Design the pin on which the swinging head of a hand strapping tool turns. It passes through 12 mm bores in two head cheeks, 8 and 8.5 mm thick, with a 26.2 mm long boss of the base between them. The outer faces of the cheeks are 43.5 mm apart, and nothing may stand out beyond them. An M5 set screw in the boss, midway between those outer faces, comes down on the pin and must keep it from turning or sliding, so that only the head moves, by 13°. When the strap breaks, the pin carries 21.5 kN, about 70% of it at the 8 mm cheek. The pin must come out again for repair. Light oil, dust; 3,000 pieces a year.

At the worst cheek the pin sees 15 kN of shear. A diameter of 11.95 mm, which leaves 0.05 mm to run in the bores, has 112 mm² and so 134 MPa. That is modest. Bending asks more: 21.5 kN × (26.2 + 8 + 8.5) mm / 8 gives about 115 N·m inside the boss, or 690 MPa in the full section. The running surface must also resist wear. The core of 16MnCr5 yields at 600 MPa or so, too little even for the full section. I choose 18CrNiMo7-6, case hardened and ground, for a hard skin over a tough core that yields at about 800 MPa.

The screw needs somewhere to stand. A waist turned all round would take its tip at any angle, but it would lie where the pin bends most: at 10 mm in diameter the 115 N·m make 1,170 MPa, and the pin could snap there. So I mill a flat on top only, 5.5 mm long at mid-length and about 1 mm deep. The head pulls the pin's ends upward, so the flat lies on the compressed side, and the stretched side sees about 760 MPa, which the core can bear. The screw's tip fits the flat with 0.25 mm to spare at each end, and the mark it leaves lies below the running surface, so the pin still slides out.

The flat has to be lined up in assembly. A slot 1 mm wide and 1 mm deep, in the end face at the 8 mm cheek, runs from the middle to the rim on the flat's side. A small screwdriver turns the pin by it until it points straight up, and then the screw goes in.

The length is 43.5 mm, flush with the cheeks, with 0.5 mm chamfers to lead it in.

The part in CadQuery (millimetres):

```python
"""Pivot pin."""

import cadquery as cq

CHAMFER = 0.5
RUN_PLAY = 0.05
NEAR_CHEEK = (-24, -16)
FAR_CHEEK = (11, 19.5)
PIVOT_D = 12
PIVOT_L, FLAT_H, FLAT_L = FAR_CHEEK[1] - NEAR_CHEEK[0], 5, 5.5  # the set screw's tip stands on a flat, so high over the pin's axis
SLOT = 1  # width and depth of the slot that shows where the flat lies

# y points up in the tool: the flat must lie on the compressed side
flat = (
    cq.Workplane("XY", origin=(0, FLAT_H, (PIVOT_L - FLAT_L) / 2))
    .box(PIVOT_D, PIVOT_D, FLAT_L, centered=(True, False, False))
)

slot = (
    cq.Workplane("XY", origin=(0, 0, PIVOT_L - SLOT))
    .box(SLOT, PIVOT_D, SLOT, centered=(True, False, False))
)

result = (
    cq.Workplane("XY")
    .circle((PIVOT_D - RUN_PLAY) / 2)
    .extrude(PIVOT_L)
    .faces("<Z or >Z")
    .edges()
    .chamfer(CHAMFER)
    .cut(flat)
    .cut(slot)
)
```
